An unpowered arm leans on a row of test tubes. One spring turns it inward about a vertical axis, clockwise from above. Datum: that axis and the top of the arm's hub; x to the left, y to the front, arm fully in.
- Torque: 50 to 75 N mm while the arm stands 13 to 43° out. It must survive 74°.
- Inside: a bush on the arm, 19.06 mm across, up to 2.5 mm high, then one of 19 mm that rises with the arm but doesn't turn with it. The coil may never seize on them.
- Height: 10.5 mm under the upper bush's flange.
- Arm end: pushes on a 3 mm peg at (18.0, 11.0), 3.5 mm high.
- Fixed end: bears on a wall at x = 11.0, from y = −13 to −20, near the top of the coil; it slides up 8 mm there when the arm is lifted.
- Damp laboratory air; 2,000 a year.

The torque must vary little over 30° of swing, so I want a soft spring that is wound on far. Spring-hard stainless wire of 1 mm, in 5.9 turns of 21.2 mm mean diameter, gives about 23 N mm per radian. These are its sizes as fitted with the arm fully in, and as drawn; free, it must be made with 5.58 turns of 22.6 mm mean diameter. It is fitted 130° wound on. At 13 and 43° of swing that makes 143 and 173°, or 57 and 68 N mm.

At the 74° stop it reaches 81 N mm, which is 32 × 81 / π = 825 MPa in the wire. Hard-drawn 301 takes that.

Winding tightens the coil. Its inside shrinks from 20.2 to 19.5 mm at the stop, still clear of the 19.06 mm bush. A pitch of 1.5 mm keeps the turns from rubbing, and the coil is 9.9 mm high.

Both ends are straight legs of 19.5 mm. The long lever keeps their forces to a few newtons, and the straight fixed leg can slide up its wall with the arm. The coil is left-hand, so the load winds it up.

The model, in CadQuery:

```python
"""Arm spring. Twists the arm toward the centre with 57 to 68 N mm, 0.31 to 0.37 N at the sensor, of which friction takes 0.08.
Its first turn bears on a bush that turns with the arm and its last on one that doesn't turn, so that the legs' forces rub nowhere.
Drawn as fitted with the arm fully in, 130 degrees wound on; free, it has 5.58 turns of 22.6 mm mean diameter.
The top of the arm's hub is at z = 40, and the model is turned 22 degrees anticlockwise, seen from above, from the brief's x and y."""

import math
import cadquery as cq

ARM_H = 40
COIL_R, COIL_WIRE, COIL_PITCH, COIL_START, COIL_LEG = 10.6, 1, 1.5, -22, 19.5  # the arm spring
COIL_TURN = 6 * 360 + COIL_START
r = COIL_R
wire = COIL_WIRE
z = ARM_H + COIL_WIRE / 2
pitch = COIL_PITCH
turn = COIL_TURN

turns = [
    cq.Wire.makeHelix(pitch, pitch * min(180, turn - a) / 360, r, center=cq.Vector(0, 0, z + pitch * a / 360), lefthand=True)
    .rotate(cq.Vector(0, 0, 0), cq.Vector(0, 0, 1), -a)
    .Edges()[0]
    for a in range(0, turn, 180)
]
first_leg = cq.Edge.makeLine(cq.Vector(r, COIL_LEG, z), cq.Vector(r, 0, z))
end = turns[-1].endPoint()
way = cq.Vector(-math.sin(math.radians(turn)), -math.cos(math.radians(turn)), 0)
tail = cq.Edge.makeLine(end, end + way * COIL_LEG)
path = cq.Wire.assembleEdges([first_leg, *turns, tail])

spring = (
    cq.Workplane("XZ", origin=(r, COIL_LEG, z))
    .circle(wire / 2)
    .sweep(path, transition="transformed")
)

result = spring
```
